Between a fire robot's front cover and its slewing turret, a gap in the hull's top needs closing. Taking the turret's axis as datum, the front cover ends 136 mm ahead of it. The hull's side walls have their outer faces 195 mm to each side, and their top edges lie 6 mm below the turret's underside. M4 threads wait level with those edges, 184 mm to each side and 92 mm ahead. The turret reaches a radius of 200 mm, and a 116 mm boss turns below it at this level. A 7 mm cable also drops from the turret through this level, 115 mm to the left of the axis and 10 mm behind it, and swings with the turret by 30° each way. The part goes in from the front, with the turret's drive already mounted. It meets water, heat and a pushing hand; 60 a year.

Only 6 mm are free under the turret. Sheet 2 mm thick leaves 4 mm for it to turn over.

The plate is flat, 390 mm wide and 75 mm long, and starts 1 mm behind the front cover. It is laser-cut from S235, which stands heat near a fire, and is powder-coated. The side walls carry both its ends.

A 230 mm round about the turret's axis is cut out of its rear edge. As that edge lies ahead of the axis, the cut-out is open at the back, 196 mm wide, and the plate slides in past the 116 mm boss. A 20 mm strip remains in front.

The turret's cable sets the rear edge, 60 mm ahead of the axis. The cable reaches out to a radius of 118.9 mm, 3.9 mm past the cut-out's radius, and would strike the left rear edge of a plate that ran on to 30 mm ahead of the axis, once the turret had turned about 18° to the right. At 30° the cable comes 52 mm forward and stays 8 mm clear.

The two screws sit 206 mm from the axis, just outside the turret, so a driver reaches them with the turret in place. Edges are broken by 0.4 mm for the hands that lift it out.

The model, in CadQuery:

```python
"""Deck plate. Behind the front cover, under the turret.

The front is toward -y, the turret's axis stands at x = 0, y = -210, and z = 0 is the floor.
"""

import cadquery as cq

SIDES = (1, -1)  # left, right
CLEAR = {3: 3.4, 4: 4.5, 5: 5.5, 6: 6.6, 8: 9, 10: 11, 12: 13}
EDGE_BREAK = 0.4  # on the cut edges that a hand meets

HALF = 195
DECK_Z = 334
SKIN = 2
RIM_Z = DECK_Z - SKIN
DECK_SEAM = -346
DECK_GAP = 1
DECK_END = -270  # ahead of the turret's cable, which swings forward to y = -262
DECK_HOLE = 230  # round the slew unit
NOSE_SCREW_X = 184
NOSE_SCREW_Y = (-302, -385, -459)
SLEW_Y = -210

DECK_SCREWS = [(side * NOSE_SCREW_X, NOSE_SCREW_Y[0]) for side in SIDES]

front = DECK_SEAM + DECK_GAP
slew_hole = cq.Workplane("XY", origin=(0, SLEW_Y, RIM_Z)).circle(DECK_HOLE / 2).extrude(SKIN)

result = (
    cq.Workplane("XY", origin=(0, front, RIM_Z))
    .box(2 * HALF, DECK_END - front, SKIN, centered=(True, False, False))
    .cut(slew_hole)
    .faces("|Z")
    .edges()
    .chamfer(EDGE_BREAK)
    .faces(">Z")
    .workplane(origin=(0, 0, DECK_Z))
    .pushPoints(DECK_SCREWS)
    .hole(CLEAR[4], SKIN)
)
```
